One person carries our 13.5 kg robotic mower by a grip at its tail: 135 N, upward or aft, at x 180. Design that carrying part. Coordinates are x aft from the drive axle, y from the middle, z from the lawn, in mm.

It hangs on the chassis: flat underside at z 92 up to x 107, wall at x 113. Four blind bosses for 4.8 mm thread-forming screws open downward at x 68 and 98, y ±98. A guard plate uses the same screws, with posts up to 20 across that press up at z 88; the plate itself stays below z 65. The shell's tail hangs above z 156 and moves by 10.

The grip must hide a hand sensor, 14 × 30 × 10, with screws 38 apart along y. Its lead goes to a gland in the chassis wall at y 78, z 118. Gloves, rain and frost are normal. 3,000 a year.

A grip 73 behind the end of the flat underside puts 135 N × 73 = 10 N m into the fixing, so strength comes first. PA6-GF30 keeps roughly 100 MPa when damp, and one moulding gives grip, arms and tongues together.

Two tongues, 4 thick, lie between chassis and guard posts. As plain plates they would see about 50 MPa at the edge. Two keels under each, down to z 74, bring that to about 13. The keels stand 24 apart, one on each side of the guard's post. The front screws then carry about 120 N each.

The loop is a shell with 3 mm walls, open below, so it moulds without slides and its hollow takes the sensor on two bosses. Ribs stiffen arms and grip, with notches and a slot for the lead.

With its cover the grip is about 24 wide and 20 deep, with upper and lower edges rounded to 2.5. Between it and the chassis wall are 55 for a gloved hand.

The open loop alone is not fit to lift by: the fingers would take the 135 N on two square-edged rims, each only 3 wide, and the sensor's screw heads would stand about 0.8 proud between them. So a smooth cover lies under the grip, 24 × 112 and 3 thick, with lower edges rounded to 2.5 and four drain holes, 4 across, along its front, which lies lowest. It is a second moulding of PA6-GF30, also without slides, and so a piece of its own beside the handle. Even with all 135 N midway between the rims, 18 apart, a hand 80 wide bends it to only 135 × 18 / 4 ÷ (80 × 3² / 6) = 5 MPa. At least 29 stay free for the fingers above the guard plate, and they come to about 5 from the sensor, as the palm does above it. The hollow has no ledge for clips, and one would need a slide, so the sensor's two screws hold the cover too. Two pads on it reach up 2 to the sensor's flange, and the heads sink into counterbores that leave 1.5 of plastic above them; they then end about 0.8 inside the cover. Screws 9.5 long still reach 9.5 − 1.5 − 2.5 for the flange = 5.5 into their bosses, which is enough, as lifting presses the cover home and puts no load on them.

The model, in FreeCAD, gives the handle as result and the cover, in its place under the grip, as cover.part:

```python
"""Handle."""

import math
import FreeCAD as App
import Part
from FreeCAD import Vector

DRAFT = 1.0
PIN_DRAFT = 0.6
WALL = 3.0
HANDLE = [(115, -146, 4), (135, -140, 10), (193, -70, 14), (193, 70, 14), (135, 140, 10), (115, 146, 4)]
HANDLE_WINDOW = [(100, -84), (169, -54, 10), (169, 54, 10), (100, 84)]
HANDLE_TOP, HANDLE_SLOPE, HANDLE_DEEP = (193, 119), 0.21, 17
HANDLE_SCREWS, TONGUE_T = [(68, 98), (98, 98)], 4
KEEL_Y, KEEL = (86, 110), [(58, 89), (60, 84), (98, 74), (120, 74), (135, 90), (135, 94), (116, 94), (116, 89)]  # two ribs under each tongue: y; x, z
GRIP_SENSOR_AT = (181, 0, 101.5)
GRIP_SCREW = 19
GRIP_LEAD = (176, 106.5)
FLOOR_Z = 92  # underside of the drive bay
GLANDS = {"handle": (115, 78, 118)}  # in the rear wall
LEAD_D = 4


def tan(degrees):
    return math.tan(math.radians(degrees))


def rect(x0, x1, y0, y1, r=0):
    return [(x0, y0, r), (x1, y0, r), (x1, y1, r), (x0, y1, r)]


def outline(corners, z, grow=0.0):
    """The wire at z through convex, anticlockwise corners (x, y) or (x, y, radius), with its sides moved out by grow."""
    points, turns = [Vector(c[0], c[1], z) for c in corners], []
    for i, p in enumerate(points):
        come = (p - points[i - 1]).normalize()
        go = (points[(i + 1) % len(points)] - p).normalize()
        out = Vector(come.y + go.y, -come.x - go.x, 0) * (1 / (1 + come.dot(go)))
        r = corners[i][2] if len(corners[i]) > 2 else 0
        r = r and r + grow
        p = p + out * grow
        back = r * math.sqrt((1 - come.dot(go)) / (1 + come.dot(go)))
        turns.append((p - come * back, p - out * (r - r / out.Length), p + go * back, r))
    edges = []
    for i, (a, middle, b, r) in enumerate(turns):
        edges.append(Part.LineSegment(turns[i - 1][2], a).toShape())
        if r:
            edges.append(Part.Arc(a, middle, b).toShape())
    return Part.Wire(edges)


def slab(corners, z0, z1, draft, grow=0.0):
    """A prism along z that narrows by its draft from z0 toward z1."""
    shrink = abs(z1 - z0) * tan(draft)
    return Part.makeLoft([outline(corners, z0, grow), outline(corners, z1, grow - shrink)], True, True)


def across(corners, y0, y1):
    """A prism along y, from an outline in x and z."""
    points = [Vector(x, y0, z) for x, z in corners]
    return Part.Face(Part.makePolygon(points + points[:1])).extrude(Vector(0, y1 - y0, 0))


def post(x, y, d, z0, z1, draft=0.0):
    """A round post or core pin, d across at z0, that narrows by its draft toward z1 (widens, if negative)."""
    base, high = Vector(x, y, z0), z1 - z0
    if draft:
        return Part.makeCone(d / 2, d / 2 - high * tan(draft), high, base)
    return Part.makeCylinder(d / 2, high, base)


def core_pin(x, y, d, mouth, tip):
    """The drafted pin that forms a hole for a thread-cutting screw; it is d across at half its length."""
    return post(x, y, d + abs(tip - mouth) * tan(PIN_DRAFT), mouth, tip, PIN_DRAFT)


def pair(*solids):
    """The right-hand solids and their mirror images."""
    return [*solids, *(s.mirror(Vector(0, 0, 0), Vector(0, 1, 0)) for s in solids)]


def above_handle(drop=0.0):
    x, z = HANDLE_TOP[0], HANDLE_TOP[1] - drop
    return across([(0, z - x * HANDLE_SLOPE), (260, z + (260 - x) * HANDLE_SLOPE), (260, 200), (0, 200)], -250, 250)


def under_handle():
    x, z = HANDLE_TOP[0], HANDLE_TOP[1] - HANDLE_DEEP
    return across([(0, 0), (260, 0), (260, z + (260 - x) * HANDLE_SLOPE), (x - (z - foot) / HANDLE_SLOPE, foot), (0, foot)], -250, 250)


foot = FLOOR_Z - TONGUE_T


def loop(wall):
    solid = slab(HANDLE, foot - 4 - wall, 130, 1.5, 0.8 - wall)
    solid = solid.cut(slab(HANDLE_WINDOW, 132, foot - 12, 1.5, 1.2 + wall))
    return solid.cut(above_handle(wall)).removeSplitter()


ribs = pair(*(slab(rect(50, 200, y - 1.6, y + 1.6), 125, foot - 20, 0.5) for y in KEEL_Y))
(grip_x, _, grip_z), (lead_x, lead_z), (_, lead_y, _) = GRIP_SENSOR_AT, GRIP_LEAD, GLANDS["handle"]

handle = loop(0)
top = max(handle.Faces, key=lambda f: f.CenterOfMass.z)
handle = handle.makeFillet(2.5, [e for e in top.Edges if e.CenterOfMass.x > HANDLE[0][0] + 6])

# Ribs along the arms and under the grip, notched for the lead of the sensor, and the sensor's bosses
notch = slab(rect(lead_x - LEAD_D / 2, lead_x + LEAD_D / 2, 30, 54), lead_z + LEAD_D / 2, foot - 12, -DRAFT)
grip_ribs = [rib.cut(notch) for rib in pair(*(slab(rect(160, 200, y - 1.2, y + 1.2), 125, foot - 10, 0.5) for y in (36, 48)))]
bosses = pair(post(grip_x, GRIP_SCREW, 6, grip_z + 2.5, 120, -PIN_DRAFT))
hollow = loop(WALL)
for solid in ribs + grip_ribs + bosses:
    hollow = hollow.cut(solid)
handle = handle.cut(hollow)

for pin in pair(core_pin(grip_x, GRIP_SCREW, 2.4, grip_z + 2, grip_z + 11.5)):
    handle = handle.cut(pin)
handle = handle.cut(slab(rect(141, 156, lead_y - 2.5, lead_y + 2.5, 2.4), 115, 100, DRAFT))

# Tongues under the tub, each on two keels that run on into the ribs of its arm
for tongue in pair(slab(rect(HANDLE_SCREWS[0][0] - 11, HANDLE[0][0] + 2, 82, 120, 3), foot, FLOOR_Z, DRAFT)):
    handle = handle.fuse(tongue)
handle = handle.removeSplitter()
for hole in pair(*(post(x, y, 5.4, foot - 1, FLOOR_Z + 1) for x, y in HANDLE_SCREWS)):
    handle = handle.cut(hole)
handle = handle.cut(under_handle())
keel = across(KEEL, -150, 150)
for rib in ribs:
    handle = handle.fuse(rib.common(keel))

result = handle.removeSplitter()
Part.show(result)
```
